Customers bolt their own stepper to our linear stage, and this plate holds it in line with the drive screw. Take the screw's axis and the end face of the bed as datums.

Bed: 80 wide, from 25 to 45 below the axis. M5 threads 35 below, at 10 and 30 either side; 5 mm dowel holes, 7 deep, 32.5 below, at 20 either side.

Motor: NEMA 23, flange 57 square, pilot 38.1 in diameter and 1.6 high, M5 screws on a 47.14 square, shaft 6.35 in diameter and 21 long. It gives up to 0.9 N m.

Coupling: a hub 25 in diameter and 9.5 long, whose near face is 5 inside the bed's end. Its clamp screw crosses the shaft 9.75 inside. The shaft must pass that screw but stay within the hub.

The plate may rise 40 above the axis and be 110 wide. We need 1,200 a year, for dry workshops.

The shaft's length decides the shape. On the outer face of a 12 mm plate the motor's shaft would end 9 inside the bed, short of the clamp screw's middle at 9.75. I sink a seat 57.5 square and 4.5 deep for the flange. The shaft then ends 13.5 inside, 8.5 into the hub and 1 mm short of its far face.

That leaves 7.5 mm of metal for the motor's M5 threads. The lower two screws may go no deeper, since the bed's end lies behind them. A 38.15 recess, 2 deep, centres the pilot, and a 28 mm bore behind it is wide enough for the hub.

The plate is 80 x 75, milled from 6061-T6. Pilot, dowel holes and screw holes come from one set-up, because together they put the motor on the screw's axis. The screws to the bed sit in counterbores below the motor's flange, so they can be reached with the motor on. There are also two M4 holes near the top corners and two blind 12 mm holes in the inner face.

The part in CadQuery (millimetres):

```python
"""Motor plate, lying flat: the screw's axis is x = y = 0, y is up, and z runs from the bed's end face toward the motor."""

import cadquery as cq

CLEARANCE = {2.5: 2.7, 3: 3.4, 4: 4.5, 5: 5.5}
EDGE = 0.8  # chamfer round the inner face
FINE_EDGE = 0.3  # the same round the outer face, where the motor's seat leaves little of it
LEAD_IN = 0.3
CORNER = 1  # radius on the short edges of milled pieces
DOWEL_PRESS = 4.98
WIDTH = 80
BASE_H = 20
CELL = 20
CORE_X = [CELL * (i - 1.5) for i in range(4)]
PORT_X, PORT_Z = (-CELL, CELL), 12.5  # the bed's dowel holes: across from its middle, and up from its underside
RAIL_X = CORE_X[-1]
AXIS_Z = 45
PLATE_T, MOTOR_H = 12, 75
PLATE_BORE, PLATE_BORE_DEPTH = 10, 6
MOTOR_HOLE = 28
NEMA_HOLES, NEMA_PILOT, NEMA_PILOT_DEPTH = 47.14, 38.15, 2  # NEMA 23 face for a 38.1 pilot
MOTOR_SEAT, MOTOR_SEAT_R, MOTOR_SEAT_DEPTH = 57.5, 3.5, 4.5  # the motor's flange is sunk in the plate, so that a shaft 21 long reaches 8.5 into its hub
CORNER_HOLE_IN, CORNER_HOLE_DOWN = 5, 6
SIDE_HOLE = 12
SIDE_HOLE_DEPTH = 6


def grid(across, along, x=0, y=0):
    """Four corners of a rectangle about (x, y), in the order a tool goes round them."""
    return [(x + i * across / 2, y + j * along / 2) for i, j in ((-1, -1), (1, -1), (1, 1), (-1, 1))]


CORE_HOLES = [(x, BASE_H / 2 - AXIS_Z) for x in CORE_X]
PLATE_DOWELS = [(x, PORT_Z - AXIS_Z) for x in PORT_X]
SIDE_HOLES = [(x, 0) for x in (-RAIL_X, RAIL_X)]
CORNER_HOLES = [(side * (WIDTH / 2 - CORNER_HOLE_IN), MOTOR_H - CORNER_HOLE_DOWN - AXIS_Z) for side in (-1, 1)]
MOTOR_HOLES = grid(NEMA_HOLES, NEMA_HOLES)


def top(z):
    """A face that looks up, at height z."""
    return cq.Plane(origin=(0, 0, z), xDir=(1, 0, 0), normal=(0, 0, 1))


def underside(z=0):
    """A face that looks down; x stays as it is and y turns round."""
    return cq.Plane(origin=(0, 0, z), xDir=(1, 0, 0), normal=(0, 0, -1))


def flipped(points):
    return [(x, -y) for x, y in points]


def holes(face, points, d, depth):
    """Flat-bottomed holes with chamfered mouths, as a tool to cut from the part."""
    r = d / 2
    hole = (
        cq.Workplane("XZ")
        .polyline([(0, 0), (r + LEAD_IN, 0), (r, -LEAD_IN), (r, -depth), (0, -depth)])
        .close()
        .revolve(360, (0, 0), (0, 1))
        .val()
    )
    return cq.Workplane(face).pushPoints(points).eachpoint(lambda loc: hole.moved(loc), True)


def slab(width, length, thickness, y=0, edges=(EDGE, EDGE), corner=CORNER):
    """A plate on z = 0 with rounded corners, its lower and upper face chamfered."""
    return (
        cq.Workplane("XY", origin=(0, y, 0))
        .rect(width, length)
        .extrude(thickness)
        .edges("|Z")
        .fillet(corner)
        .faces("<Z")
        .edges()
        .chamfer(edges[0])
        .faces(">Z")
        .edges()
        .chamfer(edges[1])
    )


def end_plate(height, edges):
    """Inner face on z = 0, with four counterbored holes for the screws to the bed."""
    return (
        slab(WIDTH, height, PLATE_T, height / 2 - AXIS_Z, edges)
        .cut(holes(top(PLATE_T), CORE_HOLES, PLATE_BORE, PLATE_BORE_DEPTH))
        .cut(holes(underside(), flipped(CORE_HOLES), CLEARANCE[5], PLATE_T))
    )


seat = top(PLATE_T - MOTOR_SEAT_DEPTH)
flange = cq.Workplane(seat).rect(MOTOR_SEAT, MOTOR_SEAT).extrude(MOTOR_SEAT_DEPTH).edges("|Z").fillet(MOTOR_SEAT_R)
reach = MOTOR_SEAT / 2 + 0.1
mouth = cq.selectors.BoxSelector(
    (-reach, -reach, PLATE_T - 0.1), (reach, reach, PLATE_T + 0.1), boundingbox=True
)

plate = (
    end_plate(MOTOR_H, (EDGE, FINE_EDGE))
    .cut(flange)  # for a NEMA 23 flange
    .edges(mouth)
    .chamfer(LEAD_IN)
    .cut(holes(underside(), [(0, 0)], MOTOR_HOLE, PLATE_T))
    .cut(holes(seat, [(0, 0)], NEMA_PILOT, NEMA_PILOT_DEPTH))  # NEMA 23 pilot
)
for d, face, points in ((5, seat, MOTOR_HOLES), (4, top(PLATE_T), CORNER_HOLES)):
    plate = plate.cut(holes(face, points, d, PLATE_T))
    plate = plate.cut(holes(underside(), flipped(points), d, PLATE_T))
plate = plate.cut(holes(underside(), SIDE_HOLES, SIDE_HOLE, SIDE_HOLE_DEPTH))
plate = plate.cut(holes(underside(), flipped(PLATE_DOWELS), DOWEL_PRESS, PLATE_T))  # reamed through, with the pilot

result = plate
```
